Air pressure tries to push a hand-turned steering spindle out of its block. Something must take that push and still let the knob turn easily.

Distances are below the block's inner face, which the spindle pushes toward.

- Spindle: 11.97 mm stem through the face, with a 16 mm stainless collar below it. The collar's edge has a 0.3 mm chamfer. It can be placed up to 2 mm below the face.
- Block: aluminium. The hole in the face is 12.4 mm, and the chamber round the collar is 22.5 mm across.
- A 4 mm air hole enters the chamber's side, centred 2.5 mm down. It must not be closed.
- Thrust: 113 N at 10 bar, and 100 N more if someone pulls the knob.
- Slow turning by hand; grease and damp air.
- 200 a year.

Stainless turning on aluminium under load would scuff, so a plain ring of acetal goes between them. It slides well, does not corrode, and is turned and parted from bar.

The collar's flat face reaches from the washer's 12.3 mm bore to 15.4 mm, an area of 67 mm². The full 213 N gives 3.2 MPa, which is light for acetal. With an assumed friction of 0.2, the air's 113 N at a mean radius of 7 mm costs about 0.16 N m at the knob.

The bore clears the stem by 0.33 mm on diameter. The outside is 20 mm: wider than the collar, so the load spreads on the softer aluminium, yet 1.25 mm short of the chamber wall all round. The thickness is 1.5 mm. The air hole spans 0.5 to 4.5 mm below the face, so most of it opens under the washer and the rest into that gap.

The part in CadQuery (millimetres):

```python
"""Thrust washer. z runs up from the spindle's collar; the top, at THRUST_T, bears on the block's inner face."""

import cadquery as cq

ROD_D = 12
THRUST_D, THRUST_T = 20, 1.5

result = (
    cq.Workplane("XY")
    .circle(THRUST_D / 2)
    .circle((ROD_D + 0.3) / 2)
    .extrude(THRUST_T)
)
```
